- Holds one sequencing chip level while a pipette fills it, then swings out by 90° in a centrifuge at 3,000 rpm.
- Datum: the pivot axis, 32 mm from the shaft.
- The rotor has an opening 44.6 mm wide. At each side an upward-open groove, 3.2 mm wide, ends 28 mm from the opening's middle; its floor is 1.5 mm below the axis. The opening begins 17 mm inward of the axis.
- Chip: 22 × 32 × 2.5 mm, 4 g, one corner cut off by 6 mm. It must go in one way only and feel at least 350 g at its upper face.
- A plastic adapter, 24 × 35.6 × 7.5 mm and 3 g, is pressed onto the chip. Each end has two tabs, 2.8 mm across and 0.6 mm long, at 7 mm either side of centre and 3.5 mm above its underside.
- A bowl wall stands 60 mm from the shaft.
- Loaded by hand, wiped with alcohol. 600 a year.

To hang level, the bucket needs its weight below the pivot and even about it. The chip therefore lies on a thick floor with its face 8.5 mm under the axis. Swung out, that face is 40.5 mm from the shaft and feels 0.0405 × 314² / 9.81 = 407 g.

The chip's seat is 2 mm deep, follows its outline with 0.2 mm of play and includes the cut corner, so a turned chip does not drop in. The chip stands 0.5 mm proud, and the adapter bears on it. End walls 36 mm apart guide the adapter, and four 2.8 mm holes catch its tabs. The long sides are open for fingers.

Steel pins of 3 mm are pressed into 2.98 mm holes and hang in the rotor's grooves. The body is 44 mm long, for 0.3 mm of play at each end.

At speed, the floor and its load pull with about 83 N. Over a 40 mm span, 3 mm of floor sees 83 × 40 / 8 / (28 × 3² / 6) = 10 MPa. It is milled from 6061-T6 and hard anodised.

The part in FreeCAD (millimetres):

```python
"""Chip bucket."""

import FreeCAD as App
import Part
from FreeCAD import Vector

Y = Vector(0, 1, 0)
SIDES = (-1, 1)


def round_upright(solid, r):
    """Round the upright edges of a block."""
    return solid.makeFillet(r, [e for e in solid.Edges if e.BoundBox.ZLength > 1])


def pad(size, r, low, high):
    """A block with round upright corners."""
    x, y = size
    return round_upright(Part.makeBox(x, y, high - low, Vector(-x / 2, -y / 2, low)), r)


def bore(places, d, depth):
    return [Part.makeCylinder(d / 2, depth, origin, z) for origin, z in places]


CHIP_OUTLINE = [(-11, -16), (11, -16), (11, 10), (5, 16), (-11, 16)]  # one corner is keyed
BUCKET_PINS = [(Vector(0, s * 18, 0), Y * s) for s in SIDES]
ADAPTER_TABS = [(Vector(x, s * 18, -5), Y * s) for x in (-7, 7) for s in SIDES]

part = pad((28, 44), 3, -14, 3.5)
part = part.cut(Part.makeBox(28, 36, 13, Vector(-14, -18, -9)))

points = [Vector(x, y, -11) for x, y in CHIP_OUTLINE]
outline = Part.Face(Part.makePolygon(points + points[:1]))
seat = outline.makeOffset2D(0.2, join=2).extrude(Vector(0, 0, 2))
part = part.cut(round_upright(seat, 2 + 0.2))

for hole in bore(BUCKET_PINS, 2.98, 4) + bore(ADAPTER_TABS, 2.8, 4):
    part = part.cut(hole)

result = part.removeSplitter()
Part.show(result)
```
